Cooling water runs round our vacuum pump's shell in a winding. Design the length that carries a water connection at one end.

- Shell: steel, 650 outside. The water's pressure must not reach it.
- Winding: a right-hand helix at 40.5 pitch. Other lengths will use the section you choose.
- Lower circuit: two of your lengths, butted end to end, one connection at the bottom and one at the top. They fill five turns, less at least 40 mm clear between their closed end and the next circuit's.
- A third length ends the upper circuit at its top.
- Connection: a boss 20 across, facing outward, with a spigot 13.9 across and 1.5 long. A flat cap closes the end beside it.

Each circuit takes 450 L/h of inhibited water. The customer's loop reaches 3 bar; design for 4. Bars are 6 m long. We need 180 lengths a year.

A closed section keeps the water's pressure off the shell. I use rectangular S235 tube, 22 high, 10 deep and 1.5 thick, with a broad flat against the shell to take its heat. Plain steel welds to the shell and will do because the water is inhibited. At 4 bar the 19 mm inner flat sees 0.5 × 0.4 × 19² ÷ 1.5² = 32 MPa. 

The tube bender winds it to a 330 mean radius, bending across the 10 mm side. Each length covers 896°, or 5.2 m, and so comes from one bar. Two make 1,792° and leave 8° to the next circuit, 42 mm between the caps.

A right-hand helix stays right-handed when turned over, so one part serves the bottom and the top.

The 14 mm port goes through the outer wall only, 3° from the end. That leaves the boss clear of the cap's weld, and only 10 mm of still water behind the port.

The model, in CadQuery:

```python
"""Coil end."""

import math

import cadquery as cq

SHELL_R = 325
CHANNEL_W = 10
CHANNEL_H = 22
CHANNEL_T = 1.5
CHANNEL_R = 2
COIL_R = SHELL_R + CHANNEL_W / 2
PITCH = 40.5
END_ARC = 896
BOSS_IN = 3  # degrees from a channel's end
SPIGOT_D = 14


def channel(path, start):
    bore = (
        cq.Sketch()
        .rect(CHANNEL_W - 2 * CHANNEL_T, CHANNEL_H - 2 * CHANNEL_T)
        .vertices()
        .fillet(CHANNEL_R - CHANNEL_T)
        .reset()
    )
    section = (
        cq.Sketch()
        .rect(CHANNEL_W, CHANNEL_H)
        .vertices()
        .fillet(CHANNEL_R)
        .reset()
        .face(bore, mode="s")
    )
    return cq.Workplane(start).placeSketch(section).sweep(cq.Workplane(obj=path), isFrenet=True)


def coil(arc):
    helix = cq.Wire.makeHelix(PITCH, PITCH * arc / 360, COIL_R)
    start = cq.Plane(
        origin=(COIL_R, 0, 0),
        xDir=(1, 0, 0),
        normal=(0, 2 * math.pi * COIL_R, PITCH),
    )
    return channel(helix, start)


spigot_hole = (
    cq.Workplane("YZ", origin=(COIL_R, 0, PITCH * BOSS_IN / 360))
    .circle(SPIGOT_D / 2)
    .extrude(CHANNEL_W)
    .rotate((0, 0, 0), (0, 0, 1), BOSS_IN)
)

result = coil(END_ARC).cut(spigot_hole)
```
